Rain must stay out of a drone's hull where a removable canopy covers a hatch. This part seals the canopy's rim to the flat deck. Datum: the hull's centre, y toward the tail.

- The hatch is 76 mm wide, from y = −118 to 44, with 10 mm corners.
- The rim is a 2 mm wall whose outer faces stand at x = ±56. It ends at y = 71.5. A 1.2 mm cross wall closes it at y = −126.
- Screwed down, the rim stands 2 mm above the deck.
- Six nut heads, 8 mm across and 0.8 mm high, sit at x = ±46, y = −105, −45 and 45. The canopy's feet, up to 7.8 mm across and 1.2 mm high, stand on them and hold the rim at its 2 mm.
- Four 10 mm tool holes at x = ±48, y = ±28 stay usable.
- The part stays on the deck when the canopy is lifted.
- −20 to 50 °C; 150 a year.

The rim stops 2 mm above the deck, so I use closed-cell foam 3 mm thick, which is squeezed by a third. An adhesive back holds it to the deck when the canopy comes off.

It is one flat frame, cut by laser without a tool. The outside is 113 mm wide and runs from y = −130 to 71, so the side walls and the front cross wall land on foam. The inside follows the hatch.

The nut heads pass through 8.2 mm holes, because foam over them would keep the rim from coming down to 2 mm. About 4 mm of unbroken foam remains between those holes and the inner face of the rim. The tool holes are repeated at 10 mm. They end at x = ±53, just inside the rim, so they open no path for water.

The model, in build123d:

```python
"""Canopy gasket. x and y run from the hull's centre; z = 0 is the foam's underside, on the deck."""

import math
from build123d import *

HATCH_W, HATCH_Y = 76, (-118, 44)  # opening under the canopy
CANOPY_SCREWS = [(side * 46, y) for side in (-1, 1) for y in (-105, -45, 45)]
GASKET_T = 3
GASKET_W = 113
GASKET_Y = (-130, 71)
ACCESS_D = 10  # tool holes in the deck, over standoffs inside the hull
COLUMNS = [(x, y) for x in (-48, 48) for y in (-28, 28)]
sin, cos, tan = (lambda a, f=f: f(math.radians(a)) for f in (math.sin, math.cos, math.tan))


def outline(*corners):
    """A face through corners (x, y) or (x, y, radius)."""
    ends = []
    for before, corner, after in zip(corners[-1:] + corners, corners, corners[1:] + corners[:1]):
        at, radius = Vector(corner[:2]), corner[2] if len(corner) > 2 else 0
        back, on = (Vector(before[:2]) - at).normalized(), (Vector(after[:2]) - at).normalized()
        half = back.get_angle(on) / 2
        ends.append((at + back * (radius / tan(half)), at + (back + on).normalized() * (radius / sin(half) - radius), at + on * (radius / tan(half))) if radius else (at, None, at))
    edges = []
    for (start, middle, end), following in zip(ends, ends[1:] + ends[:1]):
        edges += [Edge.make_three_point_arc(start, middle, end)] if middle is not None else []
        edges += [Edge.make_line(end, following[0])] if (end - following[0]).length > 1e-6 else []
    face = Face(Wire(edges))
    return face if face.normal_at().Z > 0 else -face


def drill(plane, places, d, depth):
    """Bodies of holes that enter the plane at these places and run against its normal."""
    return [Solid.make_cylinder(d / 2, depth, Plane(plane.from_local_coords(at), z_dir=-plane.z_dir)) for at in places]


def hatch():
    return Pos(0, sum(HATCH_Y) / 2) * RectangleRounded(HATCH_W, HATCH_Y[1] - HATCH_Y[0], 10)


RIVET_NUT_HEAD = 8  # head diameter

opening, top = hatch(), Plane.XY.offset(GASKET_T)
plan = outline(*[(side * GASKET_W / 2, y, r) for side, y, r in ((-1, GASKET_Y[0], 3), (1, GASKET_Y[0], 3), (1, GASKET_Y[1], 8), (-1, GASKET_Y[1], 8))])
with BuildPart() as gasket:
    extrude(plan, amount=GASKET_T)
    extrude(opening, amount=GASKET_T, mode=Mode.SUBTRACT)
    add(drill(top, CANOPY_SCREWS, RIVET_NUT_HEAD + 0.2, GASKET_T) + drill(top, COLUMNS, ACCESS_D, GASKET_T), mode=Mode.SUBTRACT)

result = gasket.part
```
